- Turns with a motor shaft and is clamped between two steel plates to hold it: 1.27 N m at least, from 181 N of spring force.
- Datum: the fixed plate's friction face at z = 0, with z toward the moving plate.
- Drive: a steel hub, 21 mm square with 4 mm corner radii, from z = -5.9 to 2.1. Its last 0.8 mm tapers. The disc goes on over that end, and must then slide freely.
- Fixed plate: 3 mm thick, with a 31.5 mm hole.
- Moving plate: 4 mm thick, with 0.1 mm of stroke. Spacers 7.1 mm long set the room for disc, plate and stroke together.
- The spacers leave a circle of 40.5 mm free.
- Dry, about 100 °C, up to 6000 rpm when released. Play on the hub below 0.8°.
- Make 20,000 a year.

Spring force is fixed, so torque depends on friction and radius. The disc is a phenolic lining compound with a static friction of at least 0.35. It bears only on a ring from 33 to 39.5 mm across; the middle is 0.25 mm lower on both sides. Two faces give 2 x 181 x 0.35 x 18.1 mm = 2.3 N m, at 0.5 MPa.

Room less plate and stroke leaves 7.1 - 4 - 0.1 = 3 mm of thickness. The compound is hot pressed with stock, and both faces are turned to hold that size.

A 3 mm disc would meet only 1.3 mm of the hub's full flats. A boss, 30 mm across and 4.4 mm long, therefore reaches forward through the fixed plate and raises this to 4.9 mm.

The hole is broached to 21.08 mm, for 0.7° of play, and flares over 0.8 mm where the hub enters. The boss wall is thin at the hub's corners: 1.6 mm behind the flare and 0.8 at its mouth.

The model, in CadQuery:

```python
"""Friction disc."""

import math
import cadquery as cq

DISC_T = 3
DISC_D = 39.5
LINING_BORE, LINING_H = 33, 0.25  # the disc bears on its outer ring only
DISC_BOSS_D, DISC_BOSS_L = 30, 4.4  # reaches forward through the fixed plate
HUB_FLATS = 21
HUB_CORNER = 4
HUB_PLAY = 0.08
HUB_LEAD = 0.8


def slope(degrees):
    return math.tan(math.radians(degrees))


DISC_FLATS = HUB_FLATS + HUB_PLAY


def square(flats, z):
    """The section of the brake's square drive at this size; the corners keep their centres."""
    face = cq.Sketch().rect(flats, flats).vertices().fillet(HUB_CORNER + (flats - HUB_FLATS) / 2)
    return face.moved(cq.Location((0, 0, z)))


web, rim = LINING_BORE / 2 - LINING_H, DISC_D / 2
disc = (
    cq.Workplane("XZ")
    .polyline([
        (0, -DISC_BOSS_L),
        (DISC_BOSS_D / 2 - DISC_BOSS_L * slope(2), -DISC_BOSS_L),
        (DISC_BOSS_D / 2, LINING_H),
        (web, LINING_H),
        (LINING_BORE / 2, 0),
        (rim, 0),
        (rim, DISC_T),
        (LINING_BORE / 2, DISC_T),
        (web, DISC_T - LINING_H),
        (0, DISC_T - LINING_H),
    ])
    .close()
    .revolve(360, (0, 0), (0, 1))
    .edges("%CIRCLE")
    .filter(lambda e: abs(e.radius() - DISC_BOSS_D / 2) < 1e-4)
    .fillet(0.5)
)

bore = (
    cq.Workplane("XY")
    .placeSketch(
        square(DISC_FLATS + 2 * HUB_LEAD, -DISC_BOSS_L),
        square(DISC_FLATS, HUB_LEAD - DISC_BOSS_L),
        square(DISC_FLATS, DISC_T),
    )
    .loft(ruled=True)
)

result = disc.cut(bore)
```
